A pump's rotor needs a cover that keeps its six roller pins in place and gives the user something to turn by hand.
- It lies on the rotor's flat top, 33 mm across, with a hub of 13 mm at the centre.
- The pins are 3 mm in diameter, on a circle of 29 mm, and stand 1.2 mm above that top. They must not be able to work upward by more than about 0.3 mm.
- One M4 × 10 countersunk screw on the axis holds it, in a thread in the hub.
- A round label, 28 mm across and 0.2 mm thick, covers the screw and must lie flush.
- No more than 8 mm may be added above the rotor.
- It turns at up to 400 rpm close to fingers, and is wiped with ethanol.
- 5,000 are needed each year.

This is a flat disc with detail on both faces, which suits an open-and-shut mould. Glass-filled PPS stands the ethanol.

It is 34 mm across, so it overhangs the rotor by 0.5 mm all round and the fingers find its rim. The upper edge has a 2 mm bevel because it turns near hands. At 4.4 mm it is thick enough for the screw's head, and a ring cored 2.2 mm deep from below leaves 2 mm under the label. The centre stays solid, so the screw clamps straight onto the hub.

Six blind pockets, 3.3 mm across and 1.5 mm deep, take the pins' ends. They leave 0.3 mm above each pin, so the cap seats on the rotor and not on the pins. They also stop the cap turning on its single screw. The label's recess is 28.5 mm across and 0.2 mm deep.

The model, in OpenSCAD:

```openscad
// Rotor cap.

$fn = 96;

M4_CLEAR = 4.5;
CAP_SINK_D = 9.2;
ROLLERS = 6;
ROLLER_CIRCLE = 14.5;
AXLE_D = 3;
AXLE_L = 20;
AXLE_FLOOR = 0.7;
AXLE_ROOM = 0.3;
ROTOR_H = 19.5;
HUB_D = 13;
CAP_D = 34;
CAP_T = 4.4;
CAP_BEVEL = 2;
LABEL_D = 28;
LABEL_T = 0.2;

eps = 0.01;

module blank() {
    cylinder(d = CAP_D, h = CAP_T - CAP_BEVEL);
    translate([0, 0, CAP_T - CAP_BEVEL])
        cylinder(r1 = CAP_D / 2, r2 = CAP_D / 2 - CAP_BEVEL, h = CAP_BEVEL);
}

// 90 degree countersink, its mouth at z = 0
module countersink() {
    translate([0, 0, -CAP_SINK_D / 2])
        cylinder(r1 = 0, r2 = CAP_SINK_D / 2 + eps, h = CAP_SINK_D / 2 + eps);
}

module cap() {
    difference() {
        blank();

        translate([0, 0, CAP_T - LABEL_T])
            cylinder(r = LABEL_D / 2 + 0.25, h = LABEL_T + eps);

        translate([0, 0, -eps])
            cylinder(d = M4_CLEAR, h = CAP_T + 2 * eps);
        translate([0, 0, CAP_T - LABEL_T])
            countersink();

        // cored from below
        translate([0, 0, -eps])
            linear_extrude(CAP_T / 2 + eps)
                difference() {
                    circle(r = ROLLER_CIRCLE - AXLE_D);
                    circle(r = HUB_D / 2 - 1);
                }

        // seats for the axles' ends
        for (i = [0 : ROLLERS - 1])
            rotate([0, 0, i * 360 / ROLLERS])
                translate([ROLLER_CIRCLE, 0, -eps])
                    cylinder(r = AXLE_D / 2 + 0.15,
                             h = AXLE_FLOOR + AXLE_L + AXLE_ROOM - ROTOR_H + eps);
    }
}

cap();
```
